Two of these, 38 mm apart, carry the seat of a gym machine and tie together the three steel pieces around it.

Datum: a point on the floor; y forward, z up, in mm.
- Rear post: its front face leans 11° forward going up and passes through y = -120, z = 351. It is free for joining from there down to z = 281.
- Cross bracket: a horizontal plate 12 thick, from y = 18 to 92, underside at z = 386. It rests on two strong axles and slides in from the front.
- Seat plate: underside rises 7° toward the front through y = 121, z = 469. It runs from y = 12 to 230.
- Load: 1,500 N down on the seat at y = 121, shared by the two.
- Ropes cross below, up to z = 295, between y = 30 and 80.
- 300 a year.

The seat's middle lies 66 mm ahead of the bracket's, so the seat tries to tip forward over it. The bracket takes about 2.0 kN down and the rear post holds the tail down with about 0.5 kN. The gusset is therefore a lever and must be deep over the bracket.

I laser cut it from 6 mm S235 and weld it to all three neighbours. Above the bracket it is 63 mm deep. The moment there is 1,500 N × 66 mm = 99 N m, which gives the pair about 13 MPa.

A notch 12.3 mm high takes the bracket's rear edge, with a tongue under its first 24 mm. This locates the bracket for welding and holds it from both sides. The top edge follows the seat plate for 205 mm. Toward the front the plate tapers to 22 mm, as the moment falls. At the post it keeps a 72 mm long weld, and large radii lead into it.

The model, in CadQuery:

```python
"""Seat gusset, drawn flat: x here is the datum's y (forward), y here is its z (up)."""

from math import atan2, cos, degrees, hypot, radians, sin, tan
import cadquery as cq

WELD_PLAY = 0.3  # in the height of the notch that takes the bracket
PIVOT_Y = -122
PIVOT_Z = 472
POST_LEAN = 11
POST_D = 50
SEAT_Y = 121
SEAT_Z = 474
SEAT_TILT = 7
SEAT_PLATE_T = 5
GUSSET_T = 6
AXLE_Y = 55
BRACKET_Z = 386
BRACKET_T = 12
BRACKET_W = 74


def polar(r, angle):
    return r * cos(radians(angle)), r * sin(radians(angle))


def turn(point, angle):
    return polar(hypot(*point), degrees(atan2(point[1], point[0])) + angle)


def plate(points, t):
    """A flat piece on z = 0; a third number rounds that corner."""
    part = cq.Workplane("XY").polyline([p[:2] for p in points]).close().extrude(t)
    for x, y, r in [p for p in points if len(p) > 2]:
        part = part.edges(cq.selectors.NearestToPointSelector((x, y, t / 2))).fillet(r)
    return part


def on_post(across, along):
    return turn((across, along), -POST_LEAN)


root = [(PIVOT_Y + y, PIVOT_Z + z) for y, z in (on_post(POST_D / 2, -190), on_post(POST_D / 2, -118))]
top = lambda y, drop=0: (y, SEAT_Z - SEAT_PLATE_T / cos(radians(SEAT_TILT)) + (y - SEAT_Y) * tan(radians(SEAT_TILT)) - drop)
rear, low, high = AXLE_Y - BRACKET_W / 2, BRACKET_Z - WELD_PLAY, BRACKET_Z + BRACKET_T

result = plate(
    [
        root[0],
        (0, 305, 120),
        (42, low),
        (rear, low),
        (rear, high),
        (120, high, 20),
        (*top(215, 22), 8),
        top(215),
        top(10),
        (-12, 380, 70),
        root[1],
    ],
    GUSSET_T,
)
```
